- A picking tool's crossbar has a bare end with a loose air hose beside it. This part covers the end and holds the hose.
- Coordinates: x forward from the tool flange's axis, z up from the wrist axis.
- Bar end: 30 mm square, centred at (85, −198), with M4 threads at (78, −207) and (92, −189).
- A front plate, 1.9 mm thick, ends flush with the bar, from x = 100 to 101.9 and z = −216 to −188. Its cut edge should be covered.
- The 4 mm hose is held by a clip with one M4 screw at (48, −190). Inward of the bar's end face, 8 mm are free there.
- Load: the hose's pull only.
- Cleanroom, wiped daily. 200 a year.

The clip's screw sits 22 mm behind the bar, so the plate needs an ear there. One flat piece can cover all but a 1 mm sliver of the bar end, hide the front plate's edge and carry the clip. It is laser-cut from stainless steel 304, which needs no paint against disinfectant.

The thickness comes from the clip. A nut would fit behind the ear, but it is one more part to hold, drop and wipe round. So the M4 thread is cut in the plate itself, and 3.04 mm gives it four turns, plenty for a hose. Two 4.5 mm holes take the screws into the bar, and the pair keeps the plate from turning.

The lower part runs from x = 34 to about 107, past the front plate's edge. A second ear slopes up and forward to about x = 133 and z = −138. All corners are rounded to 3 mm and the laser's burr is taken off every edge, so they don't catch gloves or wipes.

CAD program (FreeCAD, mm):

```python
"""End plate, drawn flat: y here is the brief's z, and z runs through the sheet from the outer face to the bar."""

import FreeCAD as App
import Part
from FreeCAD import Vector

CLEAR = {2: 2.4, 2.5: 2.9, 3: 3.4, 4: 4.5, 5: 5.5, 6: 6.6, 8: 9, 10: 11, 12: 13.5}
PANEL_SHEET = 3.04

HEAD_Z = -198
BAR_FRONT = 100
BAR_W = 30
BAR_X = BAR_FRONT - BAR_W / 2
END_PLATE_OUTLINE = [(110, -187), (133, -138), (99, -142), (76, -183), (40, -183), (34, -208), (107, -216)]
END_SCREWS = [(BAR_X - 7, HEAD_Z - 9), (BAR_X + 7, HEAD_Z + 9)]
HOSE_CLIP_AT = (48, -190)


def outline(points):
    corners = [Vector(x, y, 0) for x, y in points]
    return Part.Face(Part.makePolygon(corners + corners[:1]))


def holes(spots, d):
    return [Part.makeCylinder(d / 2, PANEL_SHEET + 2, Vector(x, y, -1)) for x, y in spots]


def end_plate_blank():
    plate = outline(END_PLATE_OUTLINE).extrude(Vector(0, 0, PANEL_SHEET))
    corners = [e for e in plate.Edges if e.BoundBox.ZLength > PANEL_SHEET / 2]
    plate = plate.makeFillet(3, corners)
    return plate.cut(holes(END_SCREWS, CLEAR[4]))


part = end_plate_blank()
part = part.cut(holes([HOSE_CLIP_AT], 4))  # tapped M4, through

result = part
Part.show(result)
```
